Through the middle of a robot joint runs a tube that carries the cables and brings the output's angle to an encoder at the rear. Lengths are from the outer face of the output flange, in whose Ø26 bore, 18.5 mm deep, the tube is held. The motor's shaft spins round it at up to 3,000 rpm with a bore of Ø27, and carries a lip seal that runs on the tube at Ø25, from 64 to 68 mm. An encoder ring with a Ø25 bore and a flat must seat at 138.3 mm, always at the same height and angle. A ball bearing, 25 mm in bore and 4 wide, supports the tail from 145.7 mm and must be free to slide. A plug 17.6 mm across its diagonal has to pass through, with a 0.3 mm liner in place. The yearly need is 1,000.

The space is a thin ring: Ø27 turns outside and the plug passes inside. A tube of Ø25 with a Ø21 bore leaves 1 mm of clearance to the motor's shaft, and 20.4 mm inside the liner.

The seal's lip rubs at π × 0.025 × 50 = 3.9 m/s, which would wear aluminium. So the tube is 42CrMo4, turned from tube stock, with its seats ground. Quenched and tempered alone, this steel has about 30 HRC, and the lip wants at least 45. So the tube is nitrided to 500 HV or more, about 49 HRC, 0.3 mm deep, before its seats are finish-ground.

The front seat is 0.06 mm over the flange's bore, for a press fit. A collar 2 mm long stops it against the flange's outer face and fixes every length behind it. The tail is ground 0.02 mm under the bearing's bore, so that the bearing can slide.

For the encoder ring a flat is milled 11.7 mm from the axis, from 138.3 mm to the end. It sets the angle, and the 0.8 mm step where it stops sets the height. But the tail goes in first, through the lip seal, and the step's square edge would cut the lip. So the tube is fitted with a smooth plastic sleeve, at most 0.2 mm thick, over flat and step, with a rounded nose over the tube's end that opens the lip gently. At Ø25.4 the sleeve passes the motor shaft's Ø27 bore; it is drawn off at the rear before the encoder ring goes on.

CAD program (build123d, mm):

```python
"""Large hollow shaft."""

import math
from dataclasses import dataclass
from functools import cache
from typing import NamedTuple
from build123d import *

SLIP = 0.04  # off a pilot's diameter
LEAD = 0.5  # lead-in chamfer
EDGE = 0.3  # broken edge


class Bolts(NamedTuple):
    """A circle of screws."""

    count: int
    circle: float
    d: float
    length: float
    start: float = 0

    @property
    def spots(self):
        return [polar(self.circle / 2, self.start + 360 * k / self.count) for k in range(self.count)]


class Ball(NamedTuple):
    """A thin sealed ball bearing."""

    name: str
    bore: float
    outside: float
    width: float
    grams: float


def polar(r, angle):
    return r * math.cos(math.radians(angle)), r * math.sin(math.radians(angle))


B6705 = Ball("6705", 25, 32, 4, 7)
B6707, B6710 = Ball("6707", 35, 44, 5, 15), Ball("6710", 50, 62, 6, 34)
SEAM_GAP = 1
DOWEL_REACH = 4  # into the piece that it clocks
LAND = 2.5  # from a port's end to its band
GROOVE_DEPTH = 1
PILOT = 2.5
CUP_RECESS = 1
PLATE_THICKNESS = 7
PLATE_BOSS = 1.5  # toward the rotor, round the rear bearing
RING_GAP = 0.4  # between brake, motor encoder ring and output encoder ring
RING_HUB = 3.5  # takes a set screw
RING_TRACK = 1.2
ENCODER_GAP = 0.8
READER_STEP = 6, 3.8  # in the cap: width and height
CAP_PILOT = 1.5
CAP_WEB = 2.5
BOARD_THICKNESS = 1.6
BOARD_LIFT = 3.8
BUSH_LENGTH = 4


@dataclass(frozen=True)
class Size:
    name: str
    radius: float
    wall: float
    spigot: float  # also the output bearing's outside
    spigot_length: float
    band: float
    seam: Bolts  # radial
    key: float  # length of the seam's dowel
    rim: float
    web: float
    hub: float
    spoke: float
    window_corner: float
    pocket: tuple  # for the gauges in each spoke: diameter, and thickness of its floor
    pilot: float
    hub_bolts: Bolts
    bearing_width: float
    raceway: float
    bearing_bolts: Bolts
    flange: float
    collar: float
    gear: int
    ratio: int
    gear_pitch: float
    gear_ring: float
    gear_width: float
    gear_bolts: Bolts
    cup_length: float
    cup_boss: float
    boss_thickness: float
    cup_bolts: Bolts
    cup_pins: Bolts
    cam_bolts: Bolts
    cam_web: float
    carrier: float
    carrier_wall: float
    stator: float
    stator_bore: float
    stack: float
    end_turn: float
    rotor_bore: float
    press: float  # onto the ground seats in the rotor and in the torque sensor
    flats: float  # in the brake disc's hub
    front: Ball
    rear: Ball
    tail: Ball  # carries the hollow shaft beside the encoder
    tube: float
    tube_bore: float
    ring_flat: float  # from the axis, on the hollow shaft; it leaves a shoulder of 0.6 or more
    cable_bore: float  # in the cap
    shaft_bore: float
    lip_seal: tuple
    plate_bolts: Bolts
    brake: float
    brake_length: float
    post_radius: float
    leg: float
    cap_screw: float
    board: float
    board_edge: float  # toward the port
    wire: float
    lead: float
    leads: int  # of the motor
    lead_radius: float
    ratings: dict

    def __hash__(self):
        return hash(self.name)

    cup_start = property(lambda j: j.bearing_width - CUP_RECESS)
    cup_end = property(lambda j: j.cup_start + j.cup_length)
    ring_start = property(lambda j: j.cup_end - j.gear_width)
    shaft_start = property(lambda j: j.cup_end - 1)
    stack_start = property(lambda j: j.cup_end + j.carrier_wall + 1 + j.end_turn)
    plate_start = property(lambda j: j.stack_start + j.stack + j.end_turn + 1)
    plate_end = property(lambda j: j.plate_start + PLATE_THICKNESS)
    brake_end = property(lambda j: j.plate_end + j.brake_length)
    bearing_start = property(lambda j: j.plate_start - PLATE_BOSS)
    cap_start = property(lambda j: j.plate_end - CAP_PILOT)
    motor_ring_start = property(lambda j: j.brake_end + RING_GAP)
    shaft_end = property(lambda j: j.motor_ring_start + RING_HUB)
    output_ring_start = property(lambda j: j.shaft_end + RING_GAP)
    reader_start = property(lambda j: j.output_ring_start + RING_TRACK + ENCODER_GAP)
    reader_end = property(lambda j: j.reader_start + BOARD_THICKNESS)
    web_start = property(lambda j: j.reader_end + READER_STEP[1])
    web_end = property(lambda j: j.web_start + CAP_WEB)
    board_start = property(lambda j: j.web_end + BOARD_LIFT)
    bush_start = property(lambda j: j.web_start + j.tail.width + 0.5 + BUSH_LENGTH)
    seat_depth = property(lambda j: j.bearing_width + j.flange)
    register = property(lambda j: j.raceway + 7)
    collar_bore = property(lambda j: j.carrier + 2)
    groove_radius = property(lambda j: j.radius - GROOVE_DEPTH)
    seam_depth = property(lambda j: LAND + j.band / 2)
    brake_bolts = property(lambda j: Bolts(3, j.brake - 8, 3, 10))
    board_end = property(lambda j: j.board_start + BOARD_THICKNESS)
    lead_hole = property(lambda j: round(j.lead + 1, 1))
    cup_screw_seat = property(lambda j: PILOT + 0.5 + j.cup_bolts.d)  # its head stays clear of the torque sensor
    clamp = property(lambda j: j.cup_screw_seat + j.cup_bolts.length - j.cup_start - j.boss_thickness)
    dowel = property(lambda j: j.seam.d)
    hub_dowel_length = property(lambda j: j.web + SEAM_GAP + DOWEL_REACH)
    case_dowel_length = property(lambda j: 2 * j.dowel + 6)
    gear_dowel_length = property(lambda j: 4 * j.gear_bolts.d + 4)
    window = property(lambda j: j.spigot / 2 - j.rim - 0.5)  # outer radius of the torque sensor's windows
    cap_bore = property(lambda j: j.brake + 1)
    cap = property(lambda j: 2 * j.post_radius + 8)


LARGE = Size(
    "Large", radius=80, wall=8, spigot=148, spigot_length=16, band=13, seam=Bolts(12, 0, 5, 12, 15), key=8,
    rim=8, web=15, hub=96, spoke=18, window_corner=4.5, pocket=(9, 2), pilot=60, hub_bolts=Bolts(12, 80, 6, 25, 15),
    bearing_width=20, raceway=110, bearing_bolts=Bolts(12, 136, 5, 30, 15), flange=5, collar=12,
    gear=32, ratio=120, gear_pitch=81, gear_ring=110, gear_width=14, gear_bolts=Bolts(16, 100, 5, 30),
    cup_length=30, cup_boss=54, boss_thickness=4, cup_bolts=Bolts(8, 40, 8, 20), cup_pins=Bolts(2, 46, 4, 16, 22.5), cam_bolts=Bolts(6, 41, 4, 12), cam_web=6,
    carrier=120, carrier_wall=9, stator=108, stator_bore=68, stack=25, end_turn=5, rotor_bore=44, press=0.06, flats=32, front=B6710, rear=B6707, tail=B6705,
    tube=25, tube_bore=21, ring_flat=11.7, cable_bore=21, shaft_bore=27, lip_seal=(32, 4), plate_bolts=Bolts(6, 114, 3, 10, 30),
    brake=76, brake_length=16, post_radius=42.5, leg=24, cap_screw=35, board=92, board_edge=42, wire=3, lead=2, leads=6, lead_radius=42.5,
    ratings=dict(rated=281, peak=459, speed=150, motor=3.9, brake=4.5,
                 grams=dict(outer=1000, inner=1020, ring=410, cup=138, cam=340, stator=880, rotor=300, brake=420, disc=45)))


def chamfered(corners):
    """The points of an outline whose corners (r, z, c) are cut off by c."""
    points = []
    for k, (r, z, *cut) in enumerate(corners):
        for other in (corners[k - 1], corners[(k + 1) % len(corners)]) if cut else ():
            share = cut[0] / math.dist((r, z), other[:2])
            points.append((r + (other[0] - r) * share, z + (other[1] - z) * share))
        points += [] if cut else [(r, z)]
    return points


def half_section(corners, plane=Plane.XZ):
    """The sketch that is revolved about z."""
    with BuildSketch(plane) as sketch:
        with BuildLine():
            Polyline(chamfered(corners), close=True)
        make_face()
    return sketch.sketch


SHAFT_COLLAR = 2


def hollow_shaft_seats(j):
    """Radii of the ground seats for the output flange (the joint's torque sensor), for lip seal and encoder ring, and for the tail bearing, which floats on it."""
    return (j.tube + 1 + j.press) / 2, j.tube / 2, (j.tail.bore - SLIP / 2) / 2


def hollow_shaft_profile(j):
    bore, (seat, r, tail), hub = j.tube_bore / 2, hollow_shaft_seats(j), j.web + SEAM_GAP + PILOT
    step, end = (z + SEAM_GAP + j.web for z in (j.web_start - 1, j.web_start + j.tail.width - 0.5))
    return [(bore, -SHAFT_COLLAR, LEAD), (r + 1.5, -SHAFT_COLLAR, EDGE), (r + 1.5, 0), (seat, 0), (seat, hub - 1), (r, hub), (r, step - LEAD), (tail, step),
            (tail, end, EDGE), (bore, end, EDGE)]


def ring_seat(j):
    """Where on the hollow shaft its flat ends."""
    return j.output_ring_start + SEAM_GAP + j.web


@cache
def make_hollow_shaft(j):  # nitrided before its seats are finish-ground; a sleeve over flat and step guards the lip seal as the tail goes in
    with BuildPart() as shaft:
        revolve(half_section(hollow_shaft_profile(j)), Axis.Z)
        with Locations((0, -j.ring_flat, ring_seat(j))):  # the flat keys the output encoder ring, and its end is the ring's shoulder
            Box(j.tube, j.tube, j.web_end, align=(Align.CENTER, Align.MAX, Align.MIN), mode=Mode.SUBTRACT)
    return shaft.part


result = make_hollow_shaft(LARGE)
```
